A suspension bar on a rover swings on an upright post that passes through the deck. The deck is only 2 mm thick, and its hole is loose on the post. This part passes the post's sideways push into the deck.

- Post: 19.95 mm diameter, square to the deck.
- Deck: hole of 20.3 mm, with four M5 threads round it on a 44 mm circle, at 45 degrees to the rover's length.
- Push: up to 1.8 kN in the deck's plane, mostly rearward, reversing on rough ground.
- The bar sweeps 12 mm above the deck; anything on top, screw heads included, stays below it.
- The battery hatch's edge lies 33 mm ahead of the post's axis.
- The post is slid in from above after this part is in place.
- Outdoors, sand and showers. One needed a year.

The push reverses, so play at the post would soon hammer the hole. I turn a plain disc from 6061-T6 and bore it to 20 mm, which leaves 0.05 mm on the post where the deck leaves 0.35.

It is 4 mm thick. With the chamfer taken off, 3.5 mm of bore bears on the post: 1,800/(20 x 3.5) = 26 MPa, low enough for a joint that rocks a little. With 2.75 mm button heads on top the stack is 6.75 mm high, and the bar clears it by over 5 mm.

The four M5 screws on the 44 mm circle share the push at 450 N each. Their 5.5 mm holes leave 0.5 mm of play, so the screws must hold the collar by grip alone: tightened to 4 N m, each clamps with about 4,000 N, and at a friction of 0.15 that holds 600 N. They are tightened only once the post is in, so that the collar centres itself on it. A 56 mm outside diameter leaves 3.2 mm of metal beyond the holes and stays 5 mm short of the hatch. The bore's upper edge has a 0.5 mm chamfer, because the post enters from above.

The part in FreeCAD (millimetres):

```python
"""Post collar."""

import math
import FreeCAD as App
import Part
from FreeCAD import Vector


def sin(degrees):
    return math.sin(math.radians(degrees))


def cos(degrees):
    return math.cos(math.radians(degrees))


def ring(d, count, start=0):
    """Evenly spaced spots on a circle."""
    return [(d / 2 * cos(start + 360 * k / count), d / 2 * sin(start + 360 * k / count)) for k in range(count)]


CLEAR = {3: 3.4, 4: 4.5, 5: 5.5, 6: 6.6, 8: 9}  # ISO 273
LEAD = 0.5
POST_BODY = 20
COLLAR_D = 56
COLLAR_T = 4
POST_SCREWS = ring(44, 4, 45)

collar = Part.makeCylinder(COLLAR_D / 2, COLLAR_T)
collar = collar.cut(Part.makeCylinder(POST_BODY / 2, COLLAR_T))
mouth = [
    e for e in collar.Edges
    if isinstance(e.Curve, Part.Circle)
    and abs(e.Curve.Radius - POST_BODY / 2) < 1e-6
    and abs(e.Curve.Center.z - COLLAR_T) < 1e-6
]
collar = collar.makeChamfer(LEAD, mouth)

for x, y in POST_SCREWS:
    collar = collar.cut(Part.makeCylinder(CLEAR[5] / 2, COLLAR_T, Vector(x, y, 0)))

result = collar
Part.show(result)
```
